Design the fixed half of a direct-drive gimbal joint. One part serves pan, roll and tilt: 360 a year.

Heights run along the axis from the open rear rim; x points to the arm.

- Two 688 bearings (8 × 16 × 5 mm) at 12 to 17 and 24 to 29.
- Motor stator: 19 mm bore, seated at 18, 7 mm thick.
- A 2 mm stop ring round the same tube, from 27 to 29, must not turn.
- The rotating bell, 47 mm outside, begins at 16.
- Behind, a half-round driver board of 37.4 mm diameter, which ends at x = 2, on two M2 screws at (−8, ±12), with motor leads at (−14, 0).
- An arm 18 mm wide enters from x, its end 10.5 mm from the axis, its face at 12, on M2.5 screws at (14.5, ±4.5).
- A cover on three M2 screws, 43 mm circle, at 60°, 180° and 300°.
- At pan there is no arm and no cover: the same three screws hang the whole gimbal from its mount, with a 58 mm shroud that reaches to 16.5.

Peak torque 0.3 N m; bending 2.3 N m at the arm. Rain.

Bearings, stator and rim must share one axis, so the part is turned from a 6061 slug and only the notch, a flat and the holes are milled. At 2.3 N m the arm screws pull 290 N each, and the same moment on the rim at pan pulls its screws by less than 60 N; neighbours set the sizes, not stress.

A cup of 47 mm outside and 39 mm bore, 12 mm deep, houses the driver board. Its wall leaves room for the M2 threads of the cover, or at pan of the mount. The 3.5 mm floor takes the threads for arm and driver.

From the floor rises a tube of 18.96 mm, on which the stator is bonded against a shoulder at 18. Inside, the bearings press in from both ends against a 14 mm land. A flat on the tube, 9 mm from the axis, keys the stop ring.

The body ends at 15.5, which leaves a 0.5 mm gap to the bell. That gap is the only barrier to rain at roll and tilt, and being open it keeps none out: water can reach the bearings, the windings and, by the lead hole, the driver board. So the bearings are rubber-sealed 688-2RS, also 8 × 16 × 5 mm; the seals of both together rub with about 0.02 N m, little beside the peak of 0.3. The stator's designer is asked for 0.1 mm of epoxy varnish on the windings alone, since the bond in the stator's bore has only 0.02 mm all round. The board's designer is asked for 0.05 mm of acrylic coating on all but the sockets; the joints of the motor leads get theirs after soldering, and the sockets are filled with silicone grease before their plugs go in. The board has 0.8 mm of room all round in the cup, so this part keeps its shape. An 18.1 mm notch fits the arm and takes its torque. Three shallow grooves ring the outside.

The part in CadQuery (millimetres):

```python
"""Joint housing."""

import math
import cadquery as cq

CORE = {2: 1.6, 2.5: 2.05, 3: 2.5, 4: 3.3}
JOINT_D = 47
CUP_D = 39
CUP_H = 12
CUP_FLOOR = 3.5
RIM_PCD = 43
RIM_ANGLES = (60, 180, 300)
JOINT_GROOVES, JOINT_GROOVE = (8.5, 11, 13.5), (1, 0.4)  # heights; width, depth
SMALL_BEARING, SMALL_BEARING_Z, SMALL_SEAT_PRESS = (8, 16, 5), (12, 24), 0.012  # 688-2RS: sealed, as rain gets in by the gap to the bell
SMALL_STATOR = (37, 19)
SMALL_STATOR_Z = 18
STOP_T = 2
STOP_FLAT = 9
DRIVER_HOLES, PHASE_HOLE = [(-8, -12), (-8, 12)], (-14, 0)
LINK_W = 18
TONGUE_R = 10.5
TONGUE_HOLES = [(14.5, -4.5), (14.5, 4.5)]


def polar(r, angle):
    return r * math.cos(math.radians(angle)), r * math.sin(math.radians(angle))


def chamfered(points):
    """Corners (a, b) or (a, b, chamfer) as plain corners."""
    out = []
    for k, p in enumerate(points):
        for q in (points[k - 1], points[(k + 1) % len(points)]) if len(p) > 2 else ():
            f = p[2] / math.dist(p[:2], q[:2])
            out.append((p[0] + (q[0] - p[0]) * f, p[1] + (q[1] - p[1]) * f))
        out += [p] * (len(p) == 2)
    return out


def turned(points):
    """A turned piece, from (radius, height) corners."""
    return cq.Workplane("XZ").polyline(chamfered(points)).close().revolve(360, (0, 0, 0), (0, 1, 0))


def drill_point(d, angle=118):
    return d / 2 / math.tan(math.radians(angle / 2))


def tapped(d, depth, drilled):
    """A blind tapped hole, upward from z = 0."""
    r = CORE[d] / 2
    return turned([(0, 0), (d / 2, 0), (d / 2, depth), (r, depth), (r, drilled), (0, drilled + drill_point(2 * r))])


def rim_holes():
    return [polar(RIM_PCD / 2, a) for a in RIM_ANGLES]


HOUSING_H = CUP_H + CUP_FLOOR
SMALL_TUBE_TOP = SMALL_BEARING_Z[1] + SMALL_BEARING[2]
RIM_THREAD = (5, 7)
STOP_Z = SMALL_TUBE_TOP - STOP_T


def joint_housing_profile():
    r, seat, tube, low = JOINT_D / 2, (SMALL_BEARING[1] - SMALL_SEAT_PRESS) / 2, SMALL_STATOR[1] / 2 - 0.02, SMALL_BEARING_Z[0] + SMALL_BEARING[2]
    wide, deep = JOINT_GROOVE
    ribs = [p for z in JOINT_GROOVES for p in ((r, z), (r - deep, z), (r - deep, z + wide), (r, z + wide))]
    return [(CUP_D / 2, 0, 0.3), (r, 0, 0.3), *ribs, (r, HOUSING_H, 0.3), (tube + 1.5, HOUSING_H), (tube + 1.5, SMALL_STATOR_Z), (tube, SMALL_STATOR_Z), (tube, SMALL_TUBE_TOP, 0.3),
            (seat, SMALL_TUBE_TOP, 0.3), (seat, SMALL_BEARING_Z[1]), (seat - 1, SMALL_BEARING_Z[1]), (seat - 1, low), (seat, low), (seat, CUP_H, 0.3), (CUP_D / 2, CUP_H)]


def joint_cup(profile, extra=()):
    """A turned cup with the notch and screw holes for an arm's tongue, and three holes in its rim."""
    notch = cq.Workplane("XY", origin=(TONGUE_R, 0, 0)).box(JOINT_D, LINK_W + 0.1, CUP_H, centered=(False, True, False))
    thread = tapped(2, *RIM_THREAD).val()
    threads = cq.Workplane("XY").pushPoints(rim_holes()).eachpoint(lambda loc: thread.moved(loc))
    cup = turned(profile).cut(notch).cut(threads)
    for d, places in ((2.5, TONGUE_HOLES), *extra):
        cup = cup.cut(cq.Workplane("XY").pushPoints(places).circle(d / 2).extrude(SMALL_TUBE_TOP))
    return cup


housing = joint_cup(joint_housing_profile(), ((2, DRIVER_HOLES), (3, [PHASE_HOLE])))
housing = housing.cut(
    cq.Workplane("XY", origin=(STOP_FLAT, 0, STOP_Z)).box(2, SMALL_STATOR[1], STOP_T, centered=(False, True, False))  # keys the stop ring
)

result = housing
```
